Each of three closing heads in an acid digestion chamber needs a cap over its mechanism. The origin is the head's axis, at the upper shoulder of its Ø67 steel barrel.

Inside, the carriage ends in a Ø57 disc. From it an arm 40 mm wide runs to the left. Both have their top at z 42. The arm has M3 threads at x -40, y -13 and y 2. A sensor lead, 2.5 mm thick, comes up on the axis to z 51, then drops to z 40 and runs off beside the arm. The chamber wall stands at x -49, with a slot 64 mm wide for the arm. The head travels 361 mm up and down beside it, and nothing may rub.

Fumes, condensate and wiping are daily; the cover bears no load. 240 a year.

A round dome with a square neck, hollow and thin, is awkward to mill and too rare to mould at 240 a year. It is sintered in PA12 and painted. PA12 does not stand strong acid, so the paint has to stay whole.

The dome continues the barrel's Ø67 and starts 0.4 mm above its shoulder, so the cover sits on its screws and not on the barrel. With 2.5 mm walls the inside is Ø62, 2.5 mm clear of the disc. Its roof lies at z 55 inside, which leaves room for the lead where it crosses the disc.

The neck is 62 mm wide and ends 3 mm before the chamber wall, at x -46. A gap of 0.6 mm would be too little: with 0.2 mm of play round each screw and the screws 15 mm apart, the neck's corner can swing 1 mm toward the wall. The slot's edge is then only 1 mm to its side, and a welded sheet wall can be out by as much, so the neck could rub off its paint. Of the 3 mm, 1 mm is left when the corner has swung and the wall stands 1 mm too near.

Two Ø9 posts inside the neck stand on the arm at z 42. M3 screws from above go through them, so tightening cannot bend the thin roof.

The model, in build123d:

```python
"""Head cover."""

from functools import cache, wraps
from math import dist
from build123d import *

LEFT_WALL_X = 258
STATION_X = 307
HEAD_D = 67
HEAD_SEAM = 434
NECK_TOP = 481
HEAD_TOP = 492
NECK_W = 62
HEAD_ARM_Z = 438
HEAD_ARM_H = 38
CLEAR = {2.5: 2.9, 3: 3.4, 4: 4.5, 5: 5.5, 6: 6.6, 8: 9}
RIGHT = (1, 0, 0)
BACK = (0, 1, 0)
DOWN = (0, 0, -1)
UP = (0, 0, 1)
CUT = Mode.SUBTRACT


def about(size, middle=0):
    return (middle - size / 2, middle + size / 2)


def on_z(z, points):
    return [(x, y, z) for x, y in points]


def outline(plane, points):
    """A closed sketch through (u, v) or (u, v, corner radius)."""
    with BuildSketch(plane) as sketch:
        Polygon(*[p[:2] for p in points], align=None)
        for r in {p[2] for p in points if len(p) > 2 and p[2]}:
            fillet([v for v in sketch.vertices() if any(p[2:] == (r,) and dist((v.X, v.Y), p[:2]) < 1e-6 for p in points)], r)
    return sketch.sketch


def prism(axis, span, points, mode=Mode.ADD):
    """Extrudes an outline along X (y, z), Y (x, z) or Z (x, y)."""
    plane, way = {"X": (Plane.YZ.offset(span[0]), RIGHT), "Y": (Plane.XZ.offset(-span[0]), BACK), "Z": (Plane.XY.offset(span[0]), UP)}[axis]
    extrude(outline(plane, points), amount=span[1] - span[0], dir=way, mode=mode)


def block(x, y, z, mode=Mode.ADD):
    with Locations((min(x), min(y), min(z))):
        Box(abs(x[1] - x[0]), abs(y[1] - y[0]), abs(z[1] - z[0]), align=Align.MIN, mode=mode)


def turned(profile, mode=Mode.ADD):
    """Revolves (radius, z) about the z axis."""
    revolve(outline(Plane.XZ, profile), Axis.Z, mode=mode)


def rods(points, way, d, length, mode=Mode.ADD):
    with Locations(*[Plane(p, z_dir=way) for p in points]):
        Cylinder(d / 2, length, align=(Align.CENTER, Align.CENTER, Align.MIN), mode=mode)


def holes(points, way, d, depth):
    rods(points, way, d, depth, CUT)


def disc(d, z, mode=Mode.ADD, at=(0, 0)):
    rods([(*at, z[0])], UP, d, z[1] - z[0], mode)


def piece(make):
    """Builds a piece once, and labels it with its name."""
    @cache
    @wraps(make)
    def labelled():
        part = make()
        part.label = make.__name__[5:].replace("_", " ").capitalize()
        return part
    return labelled


COVER_SCREWS = [(-40, -13), (-40, 2)]


@piece
def make_head_cover():
    neck, dome, arm_top, wall = NECK_TOP - HEAD_SEAM, HEAD_TOP - HEAD_SEAM, HEAD_ARM_Z + HEAD_ARM_H - HEAD_SEAM, 2.5
    end = LEFT_WALL_X - STATION_X + 3  # clear of the wall even when the cover turns in its screws' play
    with BuildPart() as cover:
        turned([(0, 0.4), (HEAD_D / 2, 0.4), (HEAD_D / 2, dome, 3), (0, dome)])
        prism("X", (end, 0), [(-NECK_W / 2, 0.4), (NECK_W / 2, 0.4), (NECK_W / 2, neck, 2), (-NECK_W / 2, neck, 2)])
        disc(HEAD_D - 2 * wall, (0, dome - 3), CUT)
        block((end, 0), about(NECK_W - 2 * wall), (0, neck - wall), CUT)
        rods(on_z(arm_top, COVER_SCREWS), UP, 9, neck - arm_top - 1)
        holes(on_z(neck, COVER_SCREWS), DOWN, CLEAR[3], neck - arm_top)
    return cover.part


result = make_head_cover()
```
